Please design the top covering of the left wing of a survey drone. Sizes lie in the wing's chord plane, x aft and y outboard from the aircraft's centre.

The wing runs from y 126 to 1,050. Its leading edge goes from x -75 to -20, its trailing edge from x 160 to 140. The section is 13% thick with 4% camber. Ribs with lengthwise stringers support the covering, mostly with about 30 mm free between them. The lower covering meets it at both edges.

A rotor boom crosses at y 430. Between x -22 and 42 it lies below the surface. Ahead and behind, its saddle forms the surface itself: 16 mm wide at those two points, and 40 mm wide from 22 mm further on.

The aileron takes the area behind x 105 from y 500 outward, and its rounded nose needs a slot.

A 4 g pull-out compresses the top of the wing and puts up to 1.5 kPa of suction on it. White, outdoors, -10 to 40 °C. 60 a year; we can't laminate.

The top of the wing is in compression in a pull-out, so I want no joint across it. One piece runs the whole 924 mm and passes over the boom on a bridge 64 mm long, where the boom lies below the surface.

ASA sheet, formed in a hollow tool, suits a long shallow shell at 60 a year and stands sunlight. The tool touches the outside, so the aerofoil is accurate and the sheet's variation falls on the glue side.

The finished wall is 1 mm. On a strip 30 mm wide, 1.5 kPa gives 0.0015 x 30² / 8 = 0.17 N mm per mm, or about 1 MPa. Suction is no problem; the stringers are there to keep the sheet from buckling.

Two notches are routed for the saddle, ahead of x -22 and behind x 42, each flaring to 40.4 mm wide. Their inner corners have a 3 mm radius against cracks. The aileron's cut starts at x 101.5 and y 498. The edges stop 0.08 mm short of the chord plane, half the glue line to the lower skins.

The part in build123d (millimetres):

```python
"""Left upper skin. Here y runs to the right from the aircraft's centre, so the finished skin lies at negative y: it is drawn as the right one and mirrored."""

import functools
import math
from build123d import *

Z = Vector(0, 0, 1)
ADD = Mode.ADD
CUT = Mode.SUBTRACT
SPLIT = 0.16
ROOT_Y = 126
TIP_Y = 1050
ROOT_EDGES, TIP_EDGES = (-75, 160), (-20, 140)  # leading, trailing
THICKNESS, TRAILING = 0.13, 0.95  # share of the chord; half the trailing edge
WING_WALL = 1.0
SADDLE_W = 40
AILERON_Y = 500
AILERON_AT = (105, 3.4)
AILERON_GAP = 3.5
NOTCH_TIPS, NOTCH_FLARE, NOTCH_NECK = (-22, 42), 22, 8  # the upper skin bridges the boom between these
BOOM_Y = 430


def outline(corners, grow=0.0):
    """A flat face from corners (u, v) or (u, v, radius), grown all round."""
    with BuildSketch() as sketch:
        with BuildLine():
            Polyline(*[c[:2] for c in corners], close=True)
        make_face()
        for u, v, radius in (c for c in corners if len(c) > 2):
            fillet(sketch.vertices().sort_by_distance((u, v, 0))[0], radius)
        if grow:
            offset(amount=grow, kind=Kind.INTERSECTION)
    return sketch.sketch.face()


def along_z(face, z, mode=ADD):
    """Extrudes a face drawn in (x, y)."""
    extrude(Plane.XY.offset(z[0]) * face, z[1] - z[0], dir=Z, mode=mode)


def spline(points, ends=None):
    return Edge.make_spline(points, ends, parameters=list(range(len(points))), scale=False)


def half_thickness(u):
    """A four-digit aerofoil, 1 at its thickest; u runs from -1 under the trailing edge round the nose to 1 above it."""
    s = u * u
    return 10 * (0.2969 * u - math.copysign(0.126 * s + 0.3516 * s**2 - 0.2843 * s**3 + 0.1036 * s**4, u))


def foil(edges, u, depth=0.0):
    """(x, z) on the wing's section between its leading and trailing edge, so deep under the outside."""
    chord = edges[1] - edges[0]

    def outside(u):
        s = u * u
        return edges[0] + chord * s, chord * (s * (1 - s) * (0.23 - 0.16 * s) + THICKNESS / 2 * half_thickness(u)) + TRAILING * u * abs(u)

    (x, z), (x0, z0), (x1, z1) = outside(u), outside(u - 1e-5), outside(u + 1e-5)
    step = math.hypot(x1 - x0, z1 - z0)
    return x + depth * (z1 - z0) / step, z - depth * (x1 - x0) / step


def wing_edges(y):
    t = (y - ROOT_Y) / (TIP_Y - ROOT_Y)
    return tuple(a + (b - a) * t for a, b in zip(ROOT_EDGES, TIP_EDGES))


def skin_curve(y, upper, depth):
    """One side of a section, from the leading edge to where it meets the chord plane's glue line."""
    edges, low, high = wing_edges(y), 0.9, 1.0
    while depth and high - low > 1e-7:
        u = (low + high) / 2
        low, high = (u, high) if upper * foil(edges, upper * u, depth)[1] > SPLIT / 2 else (low, u)
    points = [Vector(x, y, z) for x, z in (foil(edges, upper * high * (k / 20) ** 1.2, depth) for k in range(21))]
    points[0].Z = upper * SPLIT / 2
    if depth:
        points[-1].Z = upper * SPLIT / 2
    return spline(points)


@functools.cache
def wing_skin(y0, y1, upper):
    """The upper (1) or lower (-1) skin, before its openings are cut."""
    sections = []
    for y in (y0, y1):
        out, inside = skin_curve(y, upper, 0), skin_curve(y, upper, WING_WALL)
        heel = Vector((out @ 1).X, y, upper * SPLIT / 2)
        sections.append(Wire([out, Edge.make_line(out @ 1, heel), Edge.make_line(heel, inside @ 1), inside, Edge.make_line(inside @ 0, out @ 0)]))
    return Solid.make_loft(sections, ruled=True)


def both_sides(half):
    return [*half, *((x, -y, *r) for x, y, *r in reversed(half))]


SKIN_Y = (ROOT_Y + 0.2, TIP_Y - 0.2)
AILERON_CUT = [(AILERON_AT[0] - AILERON_GAP, TIP_Y + 10), (AILERON_AT[0] - AILERON_GAP, AILERON_Y - 2, 2.2), (175, AILERON_Y - 2), (175, TIP_Y + 10)]


def boom_notch(end):
    """Where the boom's saddle comes through the upper skin: 0 ahead, 1 behind."""
    tip, out, half = NOTCH_TIPS[end], (-1, 1)[end], SADDLE_W / 2 + 0.2
    side = [(tip, NOTCH_NECK, 3), (tip + out * NOTCH_FLARE, half, 3), ((-90, 175)[end], half)]
    return [(x, BOOM_Y + y, *r) for x, y, *r in both_sides(side)]


def skin(y, upper, openings):
    with BuildPart() as part:
        add(wing_skin(*y, upper))
        for opening in openings.values():
            along_z(outline(opening), (-20, 40), CUT)
    return part.part


UPPER_OPENINGS = {"front of the saddle": boom_notch(0), "rear of the saddle": boom_notch(1), "aileron": AILERON_CUT}


@functools.cache
def make_right_upper_skin():
    return skin(SKIN_Y, 1, UPPER_OPENINGS)


part = make_right_upper_skin()

with BuildPart() as piece:
    add(part.mirror(Plane.XZ))

result = piece.part
```
